Half the weight of a 32.8 kg wall-mounted power unit hangs on this bracket, which joins the right side of its chassis to the wall; 1,200 a year are needed, for indoor air up to 40 °C. Measured from the unit's centreline, underside and the wall, it meets the chassis side, a plane 233 mm out and square to the wall, at four M4 threads 14 mm from the wall and 60, 215, 370 and 525 mm up, and it takes M8 wall bolts 259 mm out at heights of 43 and 555 mm, the upper one already in place when two people hang the unit. Between chassis and cover there is 5.8 mm, between the end plates 29.5 to 543.5 mm of height, and under the cover's rear edge 1.9 mm; the visible part must match the light grey cover, the joint must conduct to earth, and a 5 g knock brings 32.8 × 9.81 × 5 / 2 = 800 N.

The bracket has to pass from the chassis side, under the cover's edge, to bolts outside the case. One bend in 1.5 mm DC01 sheet does this: the face lies on the wall with 0.4 mm to spare under the cover, and the leg stands against the chassis. An M4 head and washer, 3.6 mm high, still clear the cover by 0.7 mm. The leg is 508 mm long, so it stops 3 mm short of each end plate.

The upper hole is a keyhole. Its 23 mm opening passes an M8 head with a 16 mm washer, and the unit then drops 14 mm until the end of the 9 mm slot rests on the bolt. The corners at the slot's mouth are rounded to 4 mm to lead the bolt in. In the knock, bearing on the bolt is 800 / (8 × 1.5) = 67 MPa, which mild steel takes.

The sheet is laser cut, bent and powder coated to match the cover, with the earth contacts masked.

The model, in CadQuery:

```python
"""Right wall flange. An angle whose leg is screwed to the chassis, inside the cover."""

import cadquery as cq

T = 1.5
BEND_R = 1.5
KNEE = T + BEND_R
WIDTH = 480
HEIGHT = 590
WALL_FLANGE = 38
BOLT_X, BOLT_D = (WIDTH + WALL_FLANGE) / 2, 9  # M8 wall bolts
KEYHOLE_Z, KEYHOLE_D, KEYHOLE_DROP, LOWER_BOLT_Z = 541, 23, 14, 43
FLANGE_LEG, FLANGE_SCREWS = 24, [(14, z) for z in (60, 215, 370, 525)]  # depth, z
RECESS = 45
FAN_RECESS = 28
FLOOR_Z, ROOF_Z = FAN_RECESS + T, HEIGHT - RECESS - T
CHASSIS_X = 233

x, edge = CHASSIS_X, WIDTH / 2 + WALL_FLANGE

keyhole = (
    cq.Workplane("XZ", origin=(BOLT_X, 0, KEYHOLE_Z))
    .circle(KEYHOLE_D / 2)
    .extrude(T)
    .union(
        cq.Workplane("XZ", origin=(BOLT_X, 0, KEYHOLE_Z + KEYHOLE_DROP / 2))
        .slot2D(KEYHOLE_DROP + BOLT_D, BOLT_D, 90)
        .extrude(T)
    )
    .edges("|Y")
    .edges(
        cq.selectors.BoxSelector(
            (BOLT_X - KEYHOLE_D, -2 * T, KEYHOLE_Z + 1),
            (BOLT_X + KEYHOLE_D, T, KEYHOLE_Z + KEYHOLE_D / 2),
        )
    )
    .fillet(4)
)
lower_bolt = cq.Workplane("XZ", origin=(BOLT_X, 0, LOWER_BOLT_Z)).circle(BOLT_D / 2).extrude(T)

face = (
    cq.Workplane("XY", origin=(WIDTH / 2 - T, -T, 0))
    .box(edge - (WIDTH / 2 - T), T, HEIGHT, centered=False)
    .edges("|Y and >X")
    .fillet(4)
    .cut(keyhole)
    .cut(lower_bolt)
)

# Bent sheet: the leg and its knee
leg = (
    cq.Workplane("XY", origin=(0, 0, FLOOR_Z + KNEE))
    .moveTo(x, -FLANGE_LEG)
    .lineTo(x, -KNEE)
    .tangentArcPoint((x + KNEE, 0), relative=False)
    .lineTo(WIDTH / 2, 0)
    .lineTo(WIDTH / 2, -T)
    .lineTo(x + KNEE, -T)
    .tangentArcPoint((x + T, -KNEE), relative=False)
    .lineTo(x + T, -FLANGE_LEG)
    .close()
    .extrude(ROOF_Z - FLOOR_Z - 2 * KNEE)
)
screws = (
    cq.Workplane("YZ", origin=(x, 0, 0))
    .pushPoints([(-depth, z) for depth, z in FLANGE_SCREWS])
    .circle(4.5 / 2)
    .extrude(T)
)

result = face.union(leg).cut(screws)
```
